Water collects round the foot of a basin mixer and must not run down through the deck hole. Please design the seal that goes under the foot.

The foot's underside has a round recess, 52 mm across and 1.6 mm deep, with a metal rim outside it that should end up resting on the deck. The deck hole is 35 mm. A 32 mm threaded shank passes through it and may sit 1.5 mm off centre. The deck is glazed ceramic or stone, not perfectly flat, and sees soap and cleaning agents. The clamp below pulls the foot down firmly. We fit one to each mixer, 20,000 a year.

The seal has to touch the deck before the metal rim does, then stop being squeezed once the rim lands. EPDM sheet 2 mm thick in the 1.6 mm recess does this: it stands 0.4 mm proud and is compressed by 20%. EPDM stands up to water and soap.

The outside is 51 mm, which drops into the 52 mm recess without stretching. The inside is 44 mm. Even with the shank 1.5 mm off centre and the ring shifted by its 0.5 mm of play, the inner edge lies 2.5 mm outside the hole, so the full 3.5 mm width bears on the deck.

A flat ring needs only a steel-rule die and stock sheet.

The model, in FreeCAD:

```python
"""Foot gasket."""

import FreeCAD as App
import Part
from FreeCAD import Vector

GASKET_D = 51
GASKET_BORE = 44
RUBBER_T = 2

disc = Part.makeCylinder(GASKET_D / 2, RUBBER_T)
bore = Part.makeCylinder(GASKET_BORE / 2, RUBBER_T)

result = disc.cut(bore)
Part.show(result)
```
